Two optical barrels in a fibre module must stay seated while each fibre plug pushes them rearward with 6 N. They are 6.25 mm apart with axes 3.75 mm above the module's underside; each has a 4.0 mm collar, then a neck 3.0 mm in diameter and 1.4 mm long, then a 4.2 mm body. The part enters from below, into a pocket 11.6 mm wide and 6.1 mm high, and a sheet floor 0.2 mm up closes it in afterwards. The pocket's rear wall is 1.33 mm behind the collars at the underside and 1.26 mm at the top. It works beside electronics at up to 70 °C; 200,000 a year.

Because the part enters from below and must pass two necks, it is a fork with two slots open at the top. Each slot is 3.0 mm wide with a round bottom that supports the neck. The fork is 11.2 mm wide and 1.1 mm thick, which fits in the 1.4 mm neck.

It is injection moulded in flame-retardant PBT with 30 % glass, which is stiff at 70 °C. Each collar bears on at least 2.7 mm² of it, so 6 N is about 2 MPa.

Three ribs on the back, 0.2 mm high, bring the thickness to 1.3 mm. The wall slopes, so they are crushed only in their upper half, by about 0.02 mm. That fit is light and has to be tested with parts at their limits. The ribs taper over their last 0.8 mm, and the top front edges have a 0.2 mm chamfer, so that the fork starts easily. Its foot lies on the sheet floor.

The part in OpenSCAD (millimetres):

```openscad
/*
Optics retainer. A fork, pressed in behind both collars: it holds them forward on their seats and supports the necks. The sheet floor shuts it in. x runs from the module's port face to the rear, z up from its underside.
*/

$fn = 96;

PORT_PITCH = 6.25;
AXIS_Z = 3.75;
PORTS = [PORT_PITCH / 2, -PORT_PITCH / 2]; // transmit, receive
SHEET = 0.2;
LEAD_IN = 0.2;
NECK_X = [15.2, 16.6];
NECK_D = 3.0;
RETAINER_X = [NECK_X[0], 16.3];
RETAINER_W = 11.2;
RETAINER_TOP = 5.9;
RETAINER_R = 0.3;
RIB_PITCH = 5.4;
RIB_W = 0.4;
RIB_H = 0.2;
RIB_RAMP = 0.8;

eps = 0.01;

back = RETAINER_X[1];
low = SHEET + RETAINER_R;
high = RETAINER_TOP - RETAINER_R;
depth = back - RETAINER_X[0];

// y and z at x; it extrudes toward +x.
module cross_plane(x) {
    translate([x, 0, 0]) rotate([90, 0, 90]) children();
}

// x and z at y; it extrudes toward -y.
module side_plane(y) {
    translate([0, y, 0]) rotate([90, 0, 0]) children();
}

module necks() {
    cross_plane(RETAINER_X[0] - eps)
        linear_extrude(depth + 2 * eps)
            for (y = PORTS)
                hull()
                    for (z = [AXIS_Z, AXIS_Z + NECK_D])
                        translate([y, z]) circle(d = NECK_D);
}

// Rounded along x, with the lead-in all around the front face.
module body() {
    cross_plane(RETAINER_X[0])
        hull()
            for (y = [-1, 1] * (RETAINER_W / 2 - RETAINER_R), z = [low, high])
                translate([y, z, 0]) {
                    cylinder(h = LEAD_IN, r1 = RETAINER_R - LEAD_IN, r2 = RETAINER_R);
                    translate([0, 0, LEAD_IN])
                        cylinder(h = depth - LEAD_IN, r = RETAINER_R);
                }
}

module rib() {
    linear_extrude(RIB_W)
        polygon([
            [back - eps, low],
            [back + RIB_H, low],
            [back + RIB_H, high - RIB_RAMP],
            [back, high],
            [back - eps, high]
        ]);
}

module retainer() {
    difference() {
        body();
        necks();
    }
    for (y = [-RIB_PITCH, 0, RIB_PITCH])
        side_plane(y + RIB_W / 2) rib();
}

retainer();
```
